Four of these hold a robot's removable back cover at its distance from a welded steel frame. The frame's strap is 3 mm thick with a 5.5 mm hole, and its rear face is 47 mm from the inside of the cover. The strap's far side can be reached with a spanner, and in one place a 1.6 mm cable clip is held there too. The cover is 3 mm thick and is held from outside by an M4 × 10 screw, undone at each service while the post must stay in place. Cover, screen and buttons weigh about 15 N in all, which hangs across the posts. Production needs 480 a year.

Each end has its own job, so each has its own thread. An M5 stud with a locking nut stays in the frame, and a tapped M4 hole takes the service screw.

The body is 47 mm of hexagon bar, 10 mm across flats, in 6061-T6. The hexagon can be held with a spanner while the nut is tightened. The stud is 16 mm long, and strap, clip and a nut 6.2 mm high take 10.8 mm of it. Its thread relief, 2 mm wide, disappears inside the 3 mm strap, so the nut runs on full thread.

The screw enters by 7 mm; the hole is tapped 12 mm deep, so it cannot bottom. A quarter of 15 N at 47 mm is 0.18 N m. Even if the 3.7 mm relief took it alone, the stress would be about 35 MPa. Turning from bar needs no tooling of its own.

The part in build123d (millimetres):

```python
"""Back post."""

from build123d import *

BOTTOM = (Align.CENTER, Align.CENTER, Align.MIN)
SIDES = (1, -1)  # the robot's left and right; it faces -y
RELIEF = {5: (3.7, 2), 6: (4.4, 2.5), 8: (6.2, 2.5)}  # behind an outside thread: diameter and width


def corners(x, y, centre=(0, 0)):
    return [(centre[0] + sx * x, centre[1] + sy * y) for sy in SIDES for sx in SIDES]


SHELL = 3
THIN = 2.5
LOWER_TOP = 140
STEP_Z = 280
PANEL_Y = 103
HEAD_FLAT_Y = 108
ELBOW_Z = 952
CARRIER_Z = 890
PILLAR_L = 382
PILLAR_AF = 16
PILLAR_STUD = 18
PILLAR_THREAD = 20
MAST_HOLE = (0, -5)
POST_AF, POST_STUD, POST_THREAD, RING_POST_L = 10, 16, 12, STEP_Z - SHELL - LOWER_TOP  # the covers' posts: M5 stud, M4 hole
TUBE = 20
UPRIGHTS = corners(55, 45, MAST_HOLE)
STRAP_T = 3
STRAP_REAR = UPRIGHTS[0][1] + TUBE / 2 + STRAP_T
BACK_SPACER_L = PANEL_Y - SHELL - STRAP_REAR
BAR = 16
SPACER_AF = 12
SPACER_L = ELBOW_Z - BAR // 2 - CARRIER_Z
SPACER_STUD = 14
SPACER_THREAD = 17
HEAD_BRACKET_Y = -48
HEAD_BRACKET_T = 4
HEAD_SPACER_L = HEAD_FLAT_Y - THIN - HEAD_BRACKET_Y - HEAD_BRACKET_T


def hexagon(across):
    with BuildSketch() as section:
        RegularPolygon(across / 2, 6, major_radius=False)
    return section.sketch


def hex_post(across, length, d, stud, tap, deep):
    """A tapped hole at its foot, and a threaded stud on top."""
    with BuildPart() as post:
        extrude(hexagon(across), length)
        with Locations((0, 0, length)):
            Cylinder(d / 2, stud, align=BOTTOM)
        chamfer(post.edges().sort_by(Axis.Z)[-1], 1)
        add(Pos(0, 0, length) * ring(d + 2, *RELIEF[d]), mode=Mode.SUBTRACT)
        Cylinder(tap / 2, deep, align=BOTTOM, mode=Mode.SUBTRACT)
    return post.part


HEX_POSTS = {
    "Pillar": (PILLAR_AF, PILLAR_L, 8, PILLAR_STUD, 8, PILLAR_THREAD),
    "Spacer": (SPACER_AF, SPACER_L, 6, SPACER_STUD, 6, SPACER_THREAD),
    **{name: (POST_AF, length, 5, POST_STUD, 4, POST_THREAD) for name, length in (("Ring post", RING_POST_L), ("Back post", BACK_SPACER_L), ("Head post", HEAD_SPACER_L))},
}


def ring(outside, bore, length, align=BOTTOM):
    with BuildPart() as plain:
        Cylinder(outside / 2, length, align=align)
        Cylinder(bore / 2, length, align=align, mode=Mode.SUBTRACT)
    return plain.part


result = hex_post(*HEX_POSTS['Back post'])
```
